We need the front cover of a small luggage padlock, 300,000 a year, black and grained to match suitcases. Datum: lock centre x = 0, underside z = 0, middle plane y = 0.

It lies on a metal frame, 32 × 38.5 mm with bowed sides, whose front face is 2.2 mm forward. Three 13.6 mm dials, 3.3 mm high, turn about x = 7.5, y = 0 at z = 9.5, 16 and 22.5; thumbs must reach them. Clear the frame's collars: radius 5 at x = -8.5 above z = 35.4, radius 3.8 at x = 7.5 above 34.85, and radius 4.5 at x = -8.5 from 0.2 to 3.6.

The frame has 2.1 mm through holes at (-0.9, 5), (-0.9, 27), (-13.3, 17.2), (12.9, 30) and (11.9, 3.8). Behind them the ABS rear cover has 1.55 mm holes, from 2.7 to at least 4.0 mm behind the middle plane. A hexagonal badge, 9.5 × 5.9 mm, sits at (-4.8, 29.4). The cover takes handling knocks only.

The cover carries no locking load, so I mould it in black ABS, which also welds to the rear cover. The wall is 1.2 mm, thinned to about 0.55 mm beside the windows, where it clears the dials. The face stands 6.4 mm from the middle plane, which leaves the dials 0.4 mm proud for the thumb. Each window is 9.4 × 3.6 mm, 0.15 mm clear above and below its dial. The outline sits 0.6 mm inside the frame's, so a metal rim shows, and the face rounds down to it like a pillow.

Five posts pass through the frame. They taper from 2.0 mm to about 1.83 mm for release and end 3.6 mm behind the middle plane. Each overlaps its tight hole for 0.9 mm, and that plastic melts in ultrasonic welding, so no screws show.

The badge recess is 0.15 mm deep with 0.1 mm round the badge. Creases 0.08 mm deep give the grain and come from the mould. A smooth upright field, 13.6 × 4.8 mm, interrupts it. Windows, posts and recesses all lie along the pull.

The model, in FreeCAD:

```python
"""Front cover."""

import math

import FreeCAD as App
import Part
from FreeCAD import Vector

PLAY = 0.1  # a side, where cast and moulded pieces run
CORE_DRAFT = 0.5
SMALL_R = 0.3  # corners of punches and cores
BODY_W, BODY_H = 32, 38.5
SIDE_BOW, END_BOW, CORNER_R = 1.1, 1.4, 5
COVER_INSET = 0.6
BAND, FACE = 2.2, 6.4  # from the middle plane to a cover's edge and to its face
COVER_WALL = 1.2
WINDOW_X, WINDOW_W, WINDOW_H = 8, 9.4, 3.6
BADGE_AT, BADGE_W, BADGE_H, BADGE_FLAT = (-4.8, 29.4), 9.8, 5.9, 3.2
RECESS = 0.15
FIELD_AT, FIELD_W, FIELD_H = (-4.4, 14.3), 4.8, 13.6
GRAIN_X, GRAIN_Z, GRAIN_INSET, CREASE_W, CREASE_DEPTH = 1.1, 1.8, 1.5, 0.45, 0.08
SOCKET_COLLAR_R, LEG_COLLAR_R, KEY_COLLAR_R = 5, 3.8, 4.5
KEY_COLLAR_Z = 0.2
KEY_COLLAR_TOP = 3.6
SPAN = 16
LEG_X = 7.5
TIP_X = LEG_X - SPAN
UPPER_LUG_H = 1.4
LIFT = 4.9
DIAL_D = 13.6
DIAL_W = 3.3
PITCH, MIDDLE_Z = 6.5, 16
DIAL_Z = [MIDDLE_Z + k * PITCH for k in (-1, 0, 1)]
DIAL_ROOM_R = DIAL_D / 2 + 4 * PLAY
SLEEVE_Z = [z - DIAL_W / 2 for z in DIAL_Z]
PLATE_T = 1
PLATE_Z = SLEEVE_Z[-1] + PITCH
UPPER_LUG_Z = PLATE_Z + PLATE_T + 2 * PLAY
NECK_Z = 35.3
STOP_Z = UPPER_LUG_Z + UPPER_LUG_H + LIFT
TOP_COLLARS = [(TIP_X, SOCKET_COLLAR_R, NECK_Z + PLAY, BODY_H), (LEG_X, LEG_COLLAR_R, STOP_Z, BODY_H)]
KEY_COLLAR = (TIP_X, KEY_COLLAR_R, KEY_COLLAR_Z, KEY_COLLAR_TOP)
MIDDLE_POSTS = [(-0.9, MIDDLE_Z + k * 11) for k in (-1, 1)]
POSTS = [*MIDDLE_POSTS, (-13.3, 17.2), (12.9, 30), (11.9, 3.8)]
POST_D = 2
POST_END = 3.6


def rod(r, z0, z1, x=0):
    return Part.makeCylinder(r, z1 - z0, Vector(x, 0, z0))


def block(x0, x1, y0, y1, z0, z1):
    return Part.makeBox(x1 - x0, y1 - y0, z1 - z0, Vector(x0, y0, z0))


def outline(inset):
    """The body from the front: four bowed sides and round corners."""
    x, z = BODY_W / 2, BODY_H / 2
    side_r = ((z - END_BOW) ** 2 + SIDE_BOW**2) / (2 * SIDE_BOW)
    end_r = ((x - SIDE_BOW) ** 2 + END_BOW**2) / (2 * END_BOW)
    side, end = Vector(x - side_r, 0, 0), Vector(0, 0, z - end_r)

    # The corner's centre lies CORNER_R inside both bows
    axis = end - side
    span = axis.Length
    axis.normalize()
    along = (span**2 + (side_r - CORNER_R) ** 2 - (end_r - CORNER_R) ** 2) / (2 * span)
    across = math.sqrt((side_r - CORNER_R) ** 2 - along**2)
    corner = side + axis * along + Vector(-axis.z, 0, axis.x) * across

    to_side, to_end = (corner - side).normalize(), (corner - end).normalize()
    directions = [to_side, (to_side + to_end).normalize(), to_end]
    right = [corner + d * (CORNER_R - inset) for d in directions]
    left = [Vector(-p.x, 0, p.z) for p in reversed(right)]
    half = [*right, Vector(0, 0, z - inset), *left, Vector(inset - x, 0, 0)]
    middle = Vector(0, 0, z)
    ring = [middle + p for p in half] + [middle - p for p in half]
    arcs = [
        Part.Arc(ring[k], ring[k + 1], ring[(k + 2) % len(ring)]).toShape() for k in range(0, len(ring), 2)
    ]
    return Part.Face(Part.Wire(arcs))


def pillow(wall=0):
    """The front cover's outside or, with a wall, its hollow."""
    depth = FACE - BAND - wall
    solid = outline(COVER_INSET + wall).extrude(Vector(0, -BAND - depth, 0))
    edges = [e for e in solid.Edges if all(v.Y < -BAND for v in e.Vertexes)]
    return solid.makeFillet(depth + 0.1, edges).cut(block(-BODY_W, BODY_W, -BAND, 1, 0, BODY_H))


def cover_room():
    """The front cover's hollow, with room for the frame's collars and for the dials."""
    collars = [rod(r + PLAY, z0 - PLAY, z1 + PLAY, x) for x, r, z0, z1 in [*TOP_COLLARS, KEY_COLLAR]]
    dials = [rod(DIAL_ROOM_R, z - WINDOW_H / 2, z + WINDOW_H / 2, LEG_X) for z in DIAL_Z]
    return [pillow(COVER_WALL), *collars, *dials]


def twister(seed):
    """Mersenne Twister: an endless, repeatable stream of 32-bit numbers."""
    n, mask = 624, 0xFFFFFFFF
    state = [19650218]
    for i in range(1, n):
        state.append((1812433253 * (state[-1] ^ (state[-1] >> 30)) + i) & mask)
    i = 1
    for factor, rounds, first in ((1664525, n, True), (1566083941, n - 1, False)):
        for _ in range(rounds):
            mixed = state[i] ^ ((state[i - 1] ^ (state[i - 1] >> 30)) * factor)
            state[i] = (mixed + (seed if first else -i)) & mask
            i += 1
            if i == n:
                state[0] = state[-1]
                i = 1
    state[0] = 0x80000000
    while True:
        for k in range(n):
            y = (state[k] & 0x80000000) | (state[(k + 1) % n] & 0x7FFFFFFF)
            state[k] = state[(k + 397) % n] ^ (y >> 1) ^ (0x9908B0DF if y & 1 else 0)
        for y in state:
            y ^= y >> 11
            y ^= (y << 7) & 0x9D2C5680
            y ^= (y << 15) & 0xEFC60000
            yield y ^ (y >> 18)


def crease(place, half):
    """A four-sided pyramid, point down."""
    mouth = [
        place.multVec(Vector(*p))
        for p in [(CREASE_W / 2, 0, 0.02), (0, half, 0.02), (-CREASE_W / 2, 0, 0.02), (0, -half, 0.02)]
    ]
    tip = place.multVec(Vector(0, 0, -CREASE_DEPTH))
    sides = [[mouth[k], mouth[k - 1], tip] for k in range(4)]
    faces = [Part.Face(Part.makePolygon([*points, points[0]])) for points in [mouth, *sides]]
    return Part.makeSolid(Part.makeShell(faces))


def grain():
    """Leather grain: a broken net of fine creases, etched into the mould."""
    w, h = (WINDOW_W + CREASE_W) / 2, (WINDOW_H + CREASE_W) / 2
    windows = [block(WINDOW_X - w, WINDOW_X + w, -2, 2, z - h, z + h) for z in DIAL_Z]
    ends = []
    for z in (0, BODY_H):
        ellipse = Part.Ellipse(
            Vector(TIP_X + SOCKET_COLLAR_R, -2, z),
            Vector(TIP_X, -2, z + BAND + CREASE_W),
            Vector(TIP_X, -2, z),
        )
        ends.append(Part.Face(Part.Wire(ellipse.toShape())).extrude(Vector(0, 4, 0)))
    area = outline(GRAIN_INSET).translated(Vector(0, -1, 0)).extrude(Vector(0, 2, 0))
    for bare in [*windows, *ends]:
        area = area.cut(bare)
    outside, numbers, creases = pillow(), twister(1), []

    def scatter(low, high):
        return low + (high - low) * (((next(numbers) >> 5) * 2**26 + (next(numbers) >> 6)) / 2**53)

    knots = {
        (i, j): Vector(
            GRAIN_X * (i + scatter(-0.4, 0.4)), 0, GRAIN_Z * (j + (i + j) % 2 / 3 + scatter(-0.25, 0.25))
        )
        for i in range(-13, 14)
        for j in range(22)
    }
    for (i, j), a in knots.items():
        for b in (knots.get((i + 1, j)), knots.get((i, j + 1)) if (i + j) % 2 else None):
            if b is not None and scatter(0, 1) < 0.8 and all(area.isInside(p, 1e-6, True) for p in (a, b)):
                middle = (a + b) * 0.5
                start = middle - Vector(0, BODY_W, 0)
                inside = Part.makeLine(start, middle).common(outside)
                spot = min((v.Point for v in inside.Vertexes), key=lambda p: p.y)
                vertex = Part.Vertex(spot)
                face = min(outside.Faces, key=lambda f: f.distToShape(vertex)[0])
                normal = face.normalAt(*face.Surface.parameter(spot))
                turn = App.Rotation(normal.cross(b - a), Vector(), normal, "ZXY")
                creases.append(crease(App.Placement(spot, turn), 0.55 * (b - a).Length))
    return creases


def cover_shell():
    """What both covers share."""
    shell = pillow()
    for room in cover_room():
        shell = shell.cut(room)
    w, h = WINDOW_W / 2, WINDOW_H / 2
    for z in DIAL_Z:
        shell = shell.cut(block(WINDOW_X - w, WINDOW_X + w, -FACE - 1, 0, z - h, z + h))
    return shell.removeSplitter()


def posts():
    length = FACE + POST_END
    end_r = POST_D / 2 - length * math.tan(math.radians(CORE_DRAFT))
    cones = [
        Part.makeCone(POST_D / 2, end_r, length, Vector(x, -FACE, z), Vector(0, 1, 0)) for x, z in POSTS
    ]
    waste = block(-BODY_W, BODY_W, -BODY_W, -POST_END, 0, BODY_H).cut(pillow(COVER_WALL / 2))
    return [cone.cut(waste) for cone in cones]


w, h, flat = BADGE_W / 2, BADGE_H / 2, BADGE_FLAT / 2
x, z = BADGE_AT
corners = [
    Vector(x + dx, RECESS - FACE, z + dz)
    for dx, dz in [(w, 0), (flat, h), (-flat, h), (-w, 0), (-flat, -h), (flat, -h)]
]
badge = Part.Face(Part.makePolygon([*corners, corners[0]])).makeOffset2D(PLAY, 2).extrude(Vector(0, -1, 0))
badge = badge.makeFillet(
    SMALL_R + PLAY, [e for e in badge.Edges if abs(e.Vertexes[0].Y - e.Vertexes[1].Y) > 0.5]
)

# Smooth field in the grain
x, z = FIELD_AT
y, r = RECESS - FACE, FIELD_W / 2
low, high = z - FIELD_H / 2 + r, z + FIELD_H / 2 - r
slot = Part.Wire(
    [
        Part.LineSegment(Vector(x + r, y, low), Vector(x + r, y, high)).toShape(),
        Part.Arc(Vector(x + r, y, high), Vector(x, y, high + r), Vector(x - r, y, high)).toShape(),
        Part.LineSegment(Vector(x - r, y, high), Vector(x - r, y, low)).toShape(),
        Part.Arc(Vector(x - r, y, low), Vector(x, y, low - r), Vector(x + r, y, low)).toShape(),
    ]
)
field = Part.Face(slot).extrude(Vector(0, -1, 0))
field = field.makeChamfer(RECESS, [e for e in field.Edges if all(v.Y > y - 0.5 for v in e.Vertexes)])

result = cover_shell().fuse(posts()).cut(badge).cut(field).cut(grain())
Part.show(result)
```
